This lid closes the slide-in battery case of a small drone for good, so that no owner can reach the cell. From the tray's rear end (x = 0) and its rim (z = 0), in mm, the tray is 78 long and 37 wide, but 40.2 wide over the rear 13, where fingers grip it. The cell's top is at z = 3.25 and needs 1.1 to swell, with flat leads 0.9 thick and a soft 3 mm pad above it; the drone's floor passes at z = 6.5. A circuit board's top is at z = -1.8, on pegs 1.6 across at (4, ±14.3) that end at z = -0.6, and it must be held down. A USB opening 8.4 wide at the rear reaches z = 1.3, and the power socket's 10 wide neck at the front reaches z = 2. Unlatching presses on the lid with 5 N. Yearly need: 100,000.

ABS welds well to an ABS tray by ultrasound, which shuts the case without screws and needs no room for them. The lid is therefore a shallow moulded cover whose 1.0 mm rim lies flat on the tray's once welded. Moulded with a plain flat rim, it would melt unevenly and weld poorly. A tapered ridge along the rim's middle, 0.5 wide and 0.3 high, therefore melts first, and a rebate along the inner edge, 0.25 wide and 0.35 high, takes the melt.

It stands 6.3 above its rim and passes 0.2 under the drone's floor. With a 1.0 roof, 2.05 remains above the cell: enough for the leads and the swelling, while the 3 mm pad is squeezed by about a third and holds the cell down.

Two sleeves, 3.8 across, hang from the roof to the circuit board. Their 1.75 bores slip over the tray's pegs, so closing the lid places it, and the weld, which sinks it by the ridge's 0.3, clamps the board.

The rear is widened to 40.2 to continue the tray's grip. Notches in the rim complete the USB opening and close over the power socket's neck, so the weld captures the socket.

The part in CadQuery (millimetres):

```python
"""Battery lid. As moulded: the ridge melts in the weld, and the rim then lies flat on the tray's.
Here the tray's rear end is at x = -54 and its rim at z = 12."""

import math
import cadquery as cq

THIN = 1.0
DRAFT, FINE_DRAFT = 1.0, 0.6  # walls; bosses and ribs
BOSS_D = 3.8
BELLY = (-41, 53, 20.3, 3.8)  # from x, to x, half width, underside
PACK = (-54, 24, 18.5, 5.2, 18.3)  # from x, to x, half width, bottom, top
PACK_SEAM, GRIP_Y = 12, 20.1
PLUG_W = 12
PLUG_H = 6
USB_PORT = (8.4, 3.1)
PACK_BOARD, PACK_PEG = (-52.7, -38.9, 17, 9.4, 0.8), (-50, 14.3)
WELD_RIDGE, FLASH_TRAP = (0.5, 0.3), (0.25, 0.35)  # on the rim: width, height


def pad(x0, x1, width, rear_radius, front_radius, wide, narrow, draft=DRAFT, edge=0):
    """A rounded block drawn from the level `wide` to the level `narrow`, with draft, and a round edge at the top."""
    plan = (
        cq.Sketch()
        .polygon([(x0, -width), (x1, -width), (x1, width), (x0, width), (x0, -width)])
        .vertices("<X")
        .fillet(rear_radius)
        .reset()
        .vertices(">X")
        .fillet(front_radius)
        .reset()
    )
    plane = cq.Plane((0, 0, wide), (1, 0, 0), (0, 0, 1 if narrow > wide else -1))
    solid = cq.Workplane(plane).placeSketch(plan).extrude(abs(narrow - wide), taper=draft)
    if edge:
        solid = solid.faces(">Z").edges().fillet(edge)
    return solid


def case_and_grip(inset, wide, narrow, draft=DRAFT, edge=0):
    """The case with the wider grip at its rear, every side moved inward by `inset`."""
    x0, x1, width, *_ = PACK
    case_r, grip_rear_r, grip_front_r = (max(r - inset, 0.4) for r in (1.4, 3, 1.3))
    case = pad(x0 + 3 + inset, x1 - inset, width - inset, case_r, case_r, wide, narrow, draft, edge)
    grip = pad(
        x0 + inset, BELLY[0] - 0.05 - inset, GRIP_Y - inset, grip_rear_r, grip_front_r, wide, narrow, draft, edge
    )
    return case.union(grip)


def pack_body(inset=0.0):
    """The battery's case above its seam, with the wider grip at its rear."""
    rim = PACK_SEAM - 1 if inset else PACK_SEAM
    return case_and_grip(inset, rim, PACK[4] - inset, edge=0 if inset else 0.6)


def socket_notch():
    return (
        cq.Workplane("XY")
        .box(3, PLUG_W - 1.8, PLUG_H - 1.8, centered=(False, True, False))
        .translate((PACK[1] - 2, 0, PACK_SEAM - PLUG_H / 2 + 0.9))
    )


def usb_notch():
    wide, high = USB_PORT
    return (
        cq.Workplane("XY")
        .box(3, wide, high + 0.2, centered=(False, True, False))
        .translate((PACK[0] - 1, 0, board_top - 0.2))
    )


def weld_ridge():
    """The energy director along the middle of the rim. It tapers to a blunt edge, and melts first."""
    wide, high = WELD_RIDGE
    slope = math.degrees(math.atan2(0.4 * wide, high))
    outer = case_and_grip((THIN - wide) / 2, PACK_SEAM, PACK_SEAM - high, slope)
    inner = case_and_grip(THIN / 2 + 0.1 * wide, PACK_SEAM - high, PACK_SEAM, slope)
    return outer.cut(inner)


def flash_trap():
    """Cuts the rebate along the rim's inner edge. The melt fills it."""
    wide, high = FLASH_TRAP
    x0, x1, *_ = PACK
    layer = (
        cq.Workplane("XY")
        .box(x1 - x0, 2 * GRIP_Y, high, centered=(False, True, False))
        .translate((x0, 0, PACK_SEAM))
    )
    return pack_body(THIN - WELD_RIDGE[0] if wide == 0 else THIN - 2 * wide).intersect(layer) if False else pack_body(THIN - wide).intersect(layer)


board_top = PACK_BOARD[3] + PACK_BOARD[4]
lid = pack_body().union(weld_ridge())
# The notches break the ridge too
lid = lid.cut(pack_body(THIN)).cut(flash_trap()).cut(socket_notch()).cut(usb_notch())

# Sleeves take the tray's pegs and hold the board down
sleeve_top = PACK[4] - 0.5
sleeve_h = sleeve_top - board_top
sleeve_end_r = BOSS_D / 2 - sleeve_h * math.tan(math.radians(FINE_DRAFT))
bore_r, lead, deep = 1.75 / 2, 0.25, 4
bore = (
    cq.Workplane("XZ")
    .polyline(
        [
            (0, -0.01),
            (bore_r + lead, -0.01),
            (bore_r, lead),
            (bore_r - deep * math.tan(math.radians(FINE_DRAFT)), deep),
            (0, deep),
        ]
    )
    .close()
    .revolve(360, (0, 0), (0, 1))
)
for side in (1, -1):
    x, y = PACK_PEG[0], side * PACK_PEG[1]
    sleeve = cq.Solid.makeCone(
        BOSS_D / 2, sleeve_end_r, sleeve_h, cq.Vector(x, y, sleeve_top), cq.Vector(0, 0, -1)
    )
    lid = lid.union(cq.Workplane(obj=sleeve)).cut(bore.translate((x, y, board_top)))

result = lid
```
